Please cover the front and sides of a robot's wrist, to hide its drive and guard a cable. Datum: the wrist pitch axis, which is y, on the forearm's centre line; z up the arm. The cover turns with the wrist link, ±60°.

- Link: a plate 34 wide, y = −28 to −35, with M3 threads in both sides at y = −31.5, z = −33 and −43. The cable runs down its front, out to y = −41.
- Pitch drive, fixed to the forearm: 54 mm across, y = −30 to 27.
- Forearm plate, 16 thick, above the drive: hollowed on both sides by 14 mm radii centred at x = ±28, z = 33.
- Forearm cover: a tongue at y = −42 to −46, whose rounded tip reaches 25.4 mm from the axis.
- Hand fork: turns about z = −62, x = 26 to 33, with its top at z = −42.

It takes knocks only. 200 a year.

The cover moves against the forearm, so its edges follow from the swing. It is a U-shaped band with 2.5 mm walls, 74 mm wide, with its front at y = −46.

The front band starts 27 mm below the axis. At 60° it passes the forearm's tongue with about 1.6 mm to spare. Its inner face is at y = −43.5, which leaves the cable free. The side plates end 1 mm above the axis; at 60° their inner corners dip into the forearm's hollows with about 2 mm of room. At the bottom they stop at z = −40, above the hand fork.

On each side a solid boss reaches in to the link's plate and takes both screws. The heads sit deep in it, with 11 mm beneath them, so ordinary M3 × 16 screws do.

PA12 printing makes band and bosses in one piece, without a tool, and it is painted.

CAD program (CadQuery, mm):

```python
"""Wrist cover. A band across the front, with a plate on each side of the pitch drive."""

import cadquery as cq

WALL = 2.5
PILOT = 2  # how deep a link's recess takes a drive's output
CLEAR, SINK = 3.4, 6.1  # M3 screw: clearance hole and counterbore
SEAT = 22  # depth of the wrist drive behind the flange

FORE_HALF = 8  # of the forearm frame's plate
WRIST_FACE = FORE_HALF + SEAT  # of the wrist pitch drive, toward the front
WRIST_HALF, WRIST_COVER_SCREWS = 17, [(PILOT - WRIST_FACE - 3.5, z) for z in (-33, -43)]

half, front = 37, -46

# Band: a U in plan, open at the back
outer = (
    cq.Workplane("XY", origin=(0, 0, -54))
    .moveTo(-half, front)
    .lineTo(half, front)
    .lineTo(half, 28)
    .lineTo(-half, 28)
    .close()
    .extrude(56)
    .edges("|Z and <Y")
    .fillet(16)
)
inner = (
    cq.Workplane("XY", origin=(0, 0, -54))
    .moveTo(WALL - half, front + WALL)
    .lineTo(half - WALL, front + WALL)
    .lineTo(half - WALL, 30)
    .lineTo(WALL - half, 30)
    .close()
    .extrude(56)
    .edges("|Z and <Y")
    .fillet(13.5)
)

# Side profile in y, z, with the radius of each corner
profile = [
    (-50, -27, 0), (-27, -27, 3), (-26, 1, 9), (27, 1, 9),
    (27, -40, 4), (-22, -40, 4), (-28, -53, 3), (-50, -53, 0),
]
side = (
    cq.Workplane("YZ")
    .polyline([(y, z) for y, z, r in profile])
    .close()
    .extrude(half + 10, both=True)
)
for y, z, r in profile:
    if r:
        side = side.edges(cq.selectors.NearestToPointSelector((0, y, z))).fillet(r)

cover = outer.cut(inner).intersect(side)

# Screw posts, counterbored from outside
post_y = WRIST_COVER_SCREWS[0][0]
for s in (1, -1):
    post = (
        cq.Workplane("YZ", origin=(s * WRIST_HALF, 0, 0))
        .center(post_y, -38)
        .slot2D(10 + 9, 9, 90)
        .extrude(s * (half - 1 - WRIST_HALF))
    )
    clear = (
        cq.Workplane("YZ", origin=(s * WRIST_HALF, 0, 0))
        .pushPoints(WRIST_COVER_SCREWS)
        .circle(CLEAR / 2)
        .extrude(s * 11)
    )
    sink = (
        cq.Workplane("YZ", origin=(s * (WRIST_HALF + 11), 0, 0))
        .pushPoints(WRIST_COVER_SCREWS)
        .circle(SINK / 2)
        .extrude(s * half)
    )
    cover = cover.union(post).cut(clear).cut(sink)

result = cover
```
